An oil mist collector cleans air in standing fibre cartridges. The air enters each from below and passes outward through the felt. This part closes a cartridge's upper end.

- No air or oil may pass through it.
- The ends of cages and felt are cast into it in resin 12 mm deep, poured with the part lying open side up. The outermost layer is 282 mm in diameter, the inner cage 188 mm.
- A screw presses a 60 mm pad on its centre with 450 N. Count on the inner cage alone to carry this down.
- Two tubular lifting grips stand on it, their 16 mm feet 80 mm to each side of the centre and 120 mm apart. They lift the cartridge with up to 10 kg of oil in it.
- Neighbouring cartridges stand 300 mm apart, centre to centre.
- It works in oil mist. We need 960 a year.

The resin needs a dish that can't leak, so I spin the cap from one disc of DC01, without hole or seam. Inside it is 286 mm wide, which leaves 2 mm of resin round the outermost layer. The rim is 16 mm high, 14 inside, so it stands 2 mm above the resin when poured. At 290 mm outside, 10 mm remain between cartridges.

The screw sets the thickness. If the resin isn't counted, a plate carried on the cage and loaded over 60 mm sees about 1.17 x 450 / 2² = 132 N/mm² at 2 mm. At 1 mm it would be four times that, and the sheet would depend on the resin.

The top stays flat out to the rim's bend, so the grips' feet weld on without fitting. The inside corner has a 4 mm radius. Cap and grips are zinc plated together, before the resin is poured.

The part in build123d (millimetres):

```python
"""Top cap, lying open side up as for pouring; z = 0 is its outer face, which is on top in use."""

from build123d import *

SIDES = (-1, 1)
CARTRIDGE_D = 290
CAP_T, CAP_H = 2, 16
POTTING_T = 4


def folded(points, t, r):
    """The section of sheet t thick along a middle line, bent to the inside radius r."""
    line = [Vector(*p) for p in points]
    ways = [(b - a).normalized() for a, b in zip(line, line[1:])]
    normals = [Vector(-w.Y, w.X) for w in ways]
    mitres = [normals[0], *((a + b) / (1 + a.dot(b)) for a, b in zip(normals, normals[1:])), normals[-1]]
    faces = {s: [p + m * (s * t / 2) for p, m in zip(line, mitres)] for s in SIDES}
    with BuildSketch() as section:
        with BuildLine():
            Polyline(*faces[-1], *faces[1][::-1], close=True)
        make_face()
        for k in range(1, len(line) - 1):
            for s in SIDES:
                inside = s * ways[k - 1].cross(ways[k]).Z > 0
                fillet(section.vertices().sort_by_distance(faces[s][k])[0], r if inside else r + t)
    return section.sketch


def spun(points, t, r):
    with BuildPart() as part:
        revolve(Plane.XZ * folded(points, t, r), Axis.Z)
    return part.part


r = (CARTRIDGE_D - CAP_T) / 2

result = spun([(0, CAP_T / 2), (r, CAP_T / 2), (r, CAP_H)], CAP_T, POTTING_T)
```
